Floor of a 10 kg table robot, its underside 6 mm above the table. Datum: body centre, y rearward, mm; points repeat at -x unless marked *.
- Shell outline: (124.8,-165), (169,-120.8), (169,79.8), (83.8,165); side corners rounded 22, rear ones 102.
- Wheels reaching the table: 70x18 at (120,-37), removed outward; 50x6 at (145,-37).
- Drive brackets: M4 (85,-46), (85,-28); 3 mm pins (85,-55.5), (85,-18.5).
- Lift motors*, from centres (±126,-107): M3 (-26.5,-3.5), (26.5,3.5); pins (-26.5,3.5), (26.5,-3.5).
- Guide rods: M4 (146,-78); the left floats 2 sideways.
- Odometers: M3 (141.3,5), (141.3,25); pins (141.3,-4), (141.3,34).
- Corner columns: M3 (136,-142.5), (147.3,-131.2); pin (141.7,-136.8).
- Rear posts: M3 (125,115.3), (119.3,121); pins (130,110.4), (114.4,126).
- Casters, 20 across: (0,-114) on pins (15,-114), under a bridge, M3 (28,-114); (0,78), M3 (15,78).
- Battery 140x46 at (0,121), strapped; shoes M3 (79,109), (79,133).
- Servo board*: M3, 88x56 about (78,46).
- Switches*: M2, ±3.25 sideways of (±113.5,-159.5).
- Carriage apron*: comes to rest on the plate's top, x ±100, y -164 to -133; its front edge and the plate's are hollowed alike, 70 wide and 8 deep about x = 0.
- One a year.

Drives, odometers and lifts stand on this plate and must stay aligned, so it is one flat sheet: 6061-T6, 4 mm thick, laser-cut, then drilled, tapped and reamed. For one piece a year, no tool pays.

Four millimetres takes an M4 countersink 2.3 mm deep and still leaves metal under the head. It also gives an M3 thread eight turns. With only 6 mm to the table, the screws that come from below are countersunk; the left rod's hole is a plain slot instead, 2 mm longer than a clearance hole, so that this rod can find its place.

The 3 mm pins are pressed in here (2.98 mm holes) and slip into the parts above, which can then be removed without losing alignment.

One well a side, 41.5 x 56 mm, takes both wheels and lets the drive wheel slide outward off its shaft. Two slots pass the battery strap. Rounded windows between the fixings save mass.

The part in build123d (millimetres):

```python
"""Base plate."""

import math
from functools import cache
from build123d import *

UP = (0, 0, 1)
DOWN = (0, 0, -1)
RIGHT = (1, 0, 0)
AHEAD = (0, -1, 0)
HANGING = (Align.CENTER, Align.CENTER, Align.MAX)


def at(point, z=UP, x=None):
    """A place whose z axis, and x axis if given, point those ways."""
    return Location(Plane(point, x_dir=x, z_dir=z))


def both(points):
    return [(side * x, y) for side in (-1, 1) for x, y in points]


def corners(dx, dy, centre=(0, 0)):
    return [(centre[0] + i * dx / 2, centre[1] + j * dy / 2) for i in (-1, 1) for j in (-1, 1)]


def plan(frame, points):
    """Where points of a frame lie, seen from above."""
    return [tuple((frame * Pos(*p)).position)[:2] for p in points]


def level(points, z, way=UP):
    return [at((x, y, z), way) for x, y in points]


CLEAR = {2: 2.4, 2.5: 2.9, 3: 3.4, 4: 4.5}
SINK = {2: 4.6, 3: 6.8, 4: 9.1}
LEAD_IN = 0.4
DOWEL_D = 3
DOWEL_TIGHT = 2.98
DOWEL_SLIP = 3.05
FRONT, SIDE = -165, 167
REAR, REAR_CUT, REAR_R = 163, 84, 100  # depth and rear corners
CORNER_Y, CORNER_CUT, CORNER_R = -120, 43, 20
SCREW_RUN = 31  # the corner column's middle, from (124, -163) along the cut corner
FRONT_FACET = at((SIDE - CORNER_CUT, CORNER_Y - CORNER_CUT, 0), UP, (1, -1, 0)) * Pos(0, SCREW_RUN)
REAR_FACET = at((SIDE - REAR_CUT / 2, REAR - REAR_CUT / 2, 0), UP, (1, 1, 0))
BASE_Z, BASE_T, PLATE_T = 6, 4, 3
SHELF_Z = 199
BASE_TOP = BASE_Z + BASE_T
SHELF_TOP = SHELF_Z + PLATE_T
SCALLOP_W, SCALLOP_DEPTH = 70, 8
BASE_WINDOWS = ([((44, -37), 60, 44), ((62, -106), 58, 64), ((28, 121), 36, 36), ((101, 107), 22, 22), ((143, 60), 22, 32), ((126, -107), 26, 30)],
                [((-72, 44), 104, 88), ((78, 44), 76, 88), ((7, 28), 38, 60), ((0, -84), 44, 24)])
WINDOW_R = 8
SHELL_T = 2
POST_T = 8
REAR_POST_ENDS = [(-POST_T / 2, -4), (-POST_T / 2, 4)]
REAR_POST_PINS = [(-POST_T / 2, -11), (-POST_T / 2, 11)]
CORNER_COLUMN_T = 12
CORNER_ENDS, CORNER_PIN = [(-CORNER_COLUMN_T / 2, -8), (-CORNER_COLUMN_T / 2, 8)], [(-CORNER_COLUMN_T / 2, 0)]
BUMPER_AT = (113.5, -159.5)
SWITCH_HOLES = [(0, -3.25), (0, 3.25)]
WHEEL_Y = -37
BRACKET_X = 80
BRACKET_T = 10
BRACKET_HEAD, BRACKET_FOOT, BRACKET_PINS = (-15, 15), (-9, 9), (-18.5, 18.5)
CASTER_Y = (-114, 78)
CASTER_D = 20
WELL_X, WELL_L = (108.5, 150), 56  # wide enough to slide a wheel off its shaft
CASTER_HOLES = [(-15, 0), (15, 0)]
BRIDGE_HOLES = [(-28, 0), (28, 0)]
ODO_X = 145
ODO_W = 6
ODO_GAP = 0.5
ODO_ARM_L = 52
ODO_PLAY = 0.2
ODO_ARM_X = ODO_X + ODO_W / 2 + ODO_GAP
ODO_POST_FEET = [(-7, -10), (-7, 10)]
ODO_POST_PINS = [(-7, -19), (-7, 19)]
ODO_POST = at((ODO_ARM_X - ODO_PLAY, WHEEL_Y + ODO_ARM_L, BASE_TOP), UP, RIGHT)
LIFT_AT = (126, -107)
ROD_AT = (146, -78)
MOUNT_HOLES = [(-26.5, -3.5), (26.5, 3.5)]
MOUNT_PINS = [(-26.5, 3.5), (26.5, -3.5)]
LIFT_FLOAT = 2  # the right rod is the datum; the left one finds its place in a slot so much longer than a clearance hole
BATTERY_Y = 121
BATTERY_L = 140
BATTERY_W = 46
STRAP_W = 20
BATTERY_SHOE_HOLES = [(9, -12), (9, 12)]
BOARDS = {"Motion board": ((-86, 48), 96, 80), "Actuator board": ((85, 50), 100, 84), "Power board": ((0, 127), 140, 60), "Servo board": ((78, 46), 96, 64)}
BOARD_SEATS = {name: BASE_TOP if name == "Servo board" else SHELF_TOP for name in BOARDS}
BOARD_HOLES = {name: corners(w - 8, d - 8) for name, (_, w, d) in BOARDS.items()}
BASE_FEET = {"front": both(plan(FRONT_FACET, CORNER_ENDS)), "rear": both(plan(REAR_FACET, REAR_POST_ENDS))}
BRACKET_HEADS, BRACKET_FEET, BRACKET_DOWELS = (both([(BRACKET_X + BRACKET_T / 2, WHEEL_Y + y) for y in ys]) for ys in (BRACKET_HEAD, BRACKET_FOOT, BRACKET_PINS))
MOUNT_FEET, MOUNT_DOWELS = ([p for centre in both([LIFT_AT]) for p in plan(Pos(*centre), points)] for points in (MOUNT_HOLES, MOUNT_PINS))
ODO_FEET = both(plan(ODO_POST, ODO_POST_FEET))
CASTER_GUIDES, CASTER_FEET = (plan(Pos(0, y), CASTER_HOLES) for y in CASTER_Y)
BRIDGE_FEET = plan(Pos(0, CASTER_Y[0]), BRIDGE_HOLES)
BASE_DOWELS = BRACKET_DOWELS + MOUNT_DOWELS + CASTER_GUIDES + both(plan(ODO_POST, ODO_POST_PINS) + plan(REAR_FACET, REAR_POST_PINS) + plan(FRONT_FACET, CORNER_PIN))
SHOE = at((BATTERY_L / 2, BATTERY_Y, BASE_TOP), UP, RIGHT)
SHOE_FEET = both(plan(SHOE, BATTERY_SHOE_HOLES))
BUMPER = at((*BUMPER_AT, BASE_TOP), UP, AHEAD)
BUMPER_FEET = both(plan(BUMPER, SWITCH_HOLES))
BOARD_FEET = {z: [p for name, (centre, _, _) in BOARDS.items() if BOARD_SEATS[name] == z for p in plan(Pos(*centre), BOARD_HOLES[name])] for z in (BASE_TOP, SHELF_TOP)}
BASE_HOLES = {("sunk", 3): BASE_FEET["front"] + BASE_FEET["rear"] + ODO_FEET, ("sunk", 4): BRACKET_FEET + [ROD_AT], ("tight", DOWEL_D): BASE_DOWELS,
              ("tapped", 3): CASTER_FEET + BRIDGE_FEET + SHOE_FEET + MOUNT_FEET + BOARD_FEET[BASE_TOP], ("tapped", 2): BUMPER_FEET}


def bore(places, d, depth):
    """Holes that go in against each place's z axis."""
    with Locations(*places):
        Cylinder(d / 2, depth, align=HANGING, mode=Mode.SUBTRACT)


def mouth(places, d, size=LEAD_IN):
    with Locations(*places):
        Cone(d / 2, d / 2 + size, size, align=HANGING, mode=Mode.SUBTRACT)


def sunk(places, m, depth):
    """Clearance holes for ISO 10642 heads."""
    bore(places, CLEAR[m], depth)
    mouth(places, CLEAR[m], (SINK[m] - CLEAR[m]) / 2)


def plate_holes(holes, t):
    for (kind, m), points in holes.items():
        if kind == "sunk":
            sunk(level(points, 0, DOWN), m, t)
        elif kind == "flush":
            sunk(level(points, t), m, t)
        else:
            bore(level(points, t), {"tapped": m, "tight": DOWEL_TIGHT, "slip": DOWEL_SLIP}.get(kind) or CLEAR[m], t)


def round_off(sketch, radius, points):
    """Fillets the corners of a sketch that lie nearest to these points."""
    fillet([min(sketch.vertices(), key=lambda v: math.dist((v.X, v.Y), p)) for p in points], radius)


@cache
def body_outline(outside=0.0, front=FRONT):
    """The body's plan, so far outside the inner face of the shells."""
    k = outside * math.tan(math.radians(22.5))
    nose = (SIDE + outside - (CORNER_Y - k - front), front)
    half = [nose, (SIDE + outside, CORNER_Y - k), (SIDE + outside, REAR - REAR_CUT + k), (SIDE - REAR_CUT + k, REAR + outside)]
    with BuildSketch() as outline:
        Polygon(*half, *[(-x, y) for x, y in reversed(half)], align=None)
        round_off(outline, CORNER_R + outside, both(half[1:2]))
        round_off(outline, REAR_R + outside, both(half[2:]))
    return outline.sketch


def scallop(front, depth):
    """Cuts the round hollow in the middle of a front edge."""
    r = (SCALLOP_W ** 2 / 4 + depth ** 2) / (2 * depth)
    with Locations((0, front + depth - r)):
        Circle(r, mode=Mode.SUBTRACT)


def windows(sizes):
    for centre, width, depth in sizes:
        with Locations(centre):
            RectangleRounded(width, depth, WINDOW_R, mode=Mode.SUBTRACT)


def lighten(pairs, singles):
    windows([((side * x, y), width, depth) for (x, y), width, depth in pairs for side in (-1, 1)] + singles)


def left_rod_slot():
    with Locations((-ROD_AT[0], ROD_AT[1])):
        SlotCenterToCenter(LIFT_FLOAT, CLEAR[4], mode=Mode.SUBTRACT)


@cache
def make_base_plate():
    with BuildPart() as plate:
        with BuildSketch() as outline:
            add(body_outline(SHELL_T))
            scallop(FRONT, SCALLOP_DEPTH)
            round_off(outline, 30, both([(SCALLOP_W / 2, FRONT)]))
            round_off(outline, 10, both([(SIDE - CORNER_CUT, FRONT)]))
            with Locations(both([(sum(WELL_X) / 2, WHEEL_Y)])):  # wheel wells
                RectangleRounded(WELL_X[1] - WELL_X[0], WELL_L, 3, mode=Mode.SUBTRACT)
            with Locations([(0, y) for y in CASTER_Y]):
                Circle(CASTER_D / 2 + 0.25, mode=Mode.SUBTRACT)
            with Locations([(0, BATTERY_Y + side * (BATTERY_W / 2 + 2.5)) for side in (-1, 1)]):  # strap slots
                SlotOverall(STRAP_W + 6, 5, mode=Mode.SUBTRACT)
            left_rod_slot()
            lighten(*BASE_WINDOWS)
        extrude(amount=BASE_T)
        plate_holes(BASE_HOLES, BASE_T)
    return plate.part


result = make_base_plate()
```
